We need the sliding half of a toy ram that holds up a tipping bed, 60,000 a year.

At its head, a 4 mm wire pin, knurled over its middle 10 mm, must stay fixed in it. The pin turns in two lugs whose inner faces are 10.2 mm apart.

It slides in an ABS barrel, open at the foot, through which it is fitted. From the barrel's pivot, the foot is at −5 mm. Two opposite lands at a radius of 6.1 mm start at 1.2 mm with a ramp; before them the bore's radius is about 6.95 mm. Two windows, 4.2 mm wide and 3.6 mm long, lie at 75.8 mm. A shoulder at 100 mm leads into a 10.5 mm guide up to 113.5 mm. The pin travels from 118.8 to 194.8 mm.

Out, it must click into the windows and hold a push of 14 N, but yield below 60 N. In, it must hold 15 N behind the ramps. It takes a pull of 97 N at full stroke. No grease, no added springs.

Clicking without added springs means that the rod itself must flex, thousands of times and dry against ABS. Acetal suits both.

The foot is slit 21 mm deep into a fork, with a catch on each half, 119 mm from the pin. The catches reach a radius of 6.9 mm, so the lands press each one in by 0.8 mm. Over about 17 mm that is a strain near 1.2 %. In the windows and behind the ramps the fork is relaxed, so it does not take a set.

The flank that holds the ram out slopes 32 degrees to the axis, and the one that holds it in 40 degrees. I estimate 23 to 42 N for the first. The second is steeper, but a pull on its catches bends the fork inward, while a push on the first spreads it, so it should hold less: about 17 to 26 N, at worst little above the 15 N. Both are to be tested.

An unsplit collar, 11.8 mm across, meets the shoulder and takes the 97 N, so the catches never do. The pin's hole is 3.94 mm, for the knurl to bite. Cores from both ends leave walls of 1.9 to 2.8 mm, and 3.1 mm at the collar. The mould parts lengthwise, with slot and pin hole along the pull.

The part in FreeCAD (millimetres):

```python
"""Ram rod. Along -z from its pin. It goes into the barrel from the foot."""

import FreeCAD as App
import Part
from FreeCAD import Vector
from math import radians, tan

DRAFT = 0.6
AXLE_D = 4
GRIP = 0.06  # on the plain wire; the knurl, which stands about 0.25 over it and bites into the rod, is not drawn
HINGE = (-124, 73)
TIP = 47.5
EYE = (27.5, -21)
LUG = (136.5, -6)
FOOT = (98, 51.5)
ROD_DS, ROD_STEP = (10.2, 9.8), 44
ROD_L, ROD_TOP, ROD_BORES, ROD_CORE = 123, 4.6, (6.2, 6), 62.5
SHOULDER = 100
COLLAR_D, COLLAR_L = 11.8, 3.5  # on the rod; it meets the shoulder under the barrel's guide and ends the stroke
FORK_Z, FORK_GAP = -102, 4.2  # the rod ends in a springy fork
CATCH_Z, CATCH_R, CATCH_W, CATCH_FLAT = -119, 6.9, 3.6, 1  # on each half of the fork
RAMP_UP, RAMP_DOWN = 32, 40  # the flanks of a catch that hold the bed up, and down


def bed_place(tip):
    return (
        App.Placement(Vector(HINGE[0], 0, HINGE[1]), App.Rotation(Vector(0, 1, 0), -tip))
        * App.Placement(Vector(-EYE[0], 0, -EYE[1]), App.Rotation())
    )


def on_bed(point, tip=TIP):
    return bed_place(tip).multVec(Vector(point[0], 0, point[1]))


RAM_FOOT, RAM_HEAD = Vector(FOOT[0], 0, FOOT[1]), on_bed(LUG)
RAM_OUT = (RAM_HEAD - RAM_FOOT).Length
COLLAR_Z = SHOULDER - RAM_OUT - 0.03


def flank(r, ramp):
    """How far a flank lies from the middle of the rod's catch, at radius r."""
    return CATCH_FLAT / 2 + (CATCH_R - r) / tan(radians(ramp))


def polygon(points):
    """The flat face within the points."""
    return Part.Face(Part.makePolygon(points + points[:1]))


r = ROD_DS[1] / 2
catches = (
    polygon([
        Vector(0, r, CATCH_Z - flank(r, RAMP_UP)),
        Vector(0, CATCH_R, CATCH_Z - CATCH_FLAT / 2),
        Vector(0, CATCH_R, CATCH_Z + CATCH_FLAT / 2),
        Vector(0, r, CATCH_Z + flank(r, RAMP_DOWN)),
    ])
    .revolve(Vector(0, 0, 0), Vector(0, 0, 1), 360)
    .common(Part.makeBox(
        2 * (CATCH_R + 1), CATCH_W, ROD_L, Vector(-CATCH_R - 1, -CATCH_W / 2, -ROD_L)
    ))
)

upper = Part.makeCylinder(ROD_DS[1] / 2, ROD_STEP + ROD_TOP, Vector(0, 0, -ROD_STEP))
upper = upper.makeChamfer(0.5, [e for e in upper.Edges if e.BoundBox.ZMin > 0])
collar = Part.makeCylinder(COLLAR_D / 2, COLLAR_L, Vector(0, 0, COLLAR_Z - COLLAR_L))

narrowing = ROD_CORE * tan(radians(DRAFT))
lower_bore = Part.makeCone(
    ROD_BORES[0] / 2, ROD_BORES[0] / 2 - narrowing, ROD_CORE, Vector(0, 0, -ROD_L)
)
upper_bore = Part.makeCone(
    ROD_BORES[1] / 2, ROD_BORES[1] / 2 - narrowing, ROD_CORE,
    Vector(0, 0, ROD_TOP), Vector(0, 0, -1),
)
pin_hole = Part.makeCylinder(
    (AXLE_D - GRIP) / 2, COLLAR_D, Vector(0, -COLLAR_D / 2, 0), Vector(0, 1, 0)
)

# The fork's gap is narrowest at y = 0 and has a round end
x, y = FORK_GAP / 2, COLLAR_D / 2
wide = x + y * tan(radians(DRAFT))
z = FORK_Z - x
round_end = polygon([
    Vector(0, -y, z),
    Vector(wide, -y, z),
    Vector(x, 0, z),
    Vector(wide, y, z),
    Vector(0, y, z),
]).revolve(Vector(0, 0, z), Vector(0, -1, 0), 180)
gap = polygon([
    Vector(-wide, -y, z),
    Vector(wide, -y, z),
    Vector(x, 0, z),
    Vector(wide, y, z),
    Vector(-wide, y, z),
    Vector(-x, 0, z),
]).extrude(Vector(0, 0, -(ROD_L + FORK_Z)))
fork = gap.fuse(round_end)

result = (
    Part.makeCylinder(ROD_DS[0] / 2, ROD_L - ROD_STEP, Vector(0, 0, -ROD_L))
    .fuse(upper)
    .fuse(collar)
    .fuse(catches)
    .cut(lower_bore)
    .cut(upper_bore)
    .cut(pin_hole)
    .cut(fork)
    .removeSplitter()
)
Part.show(result)
```
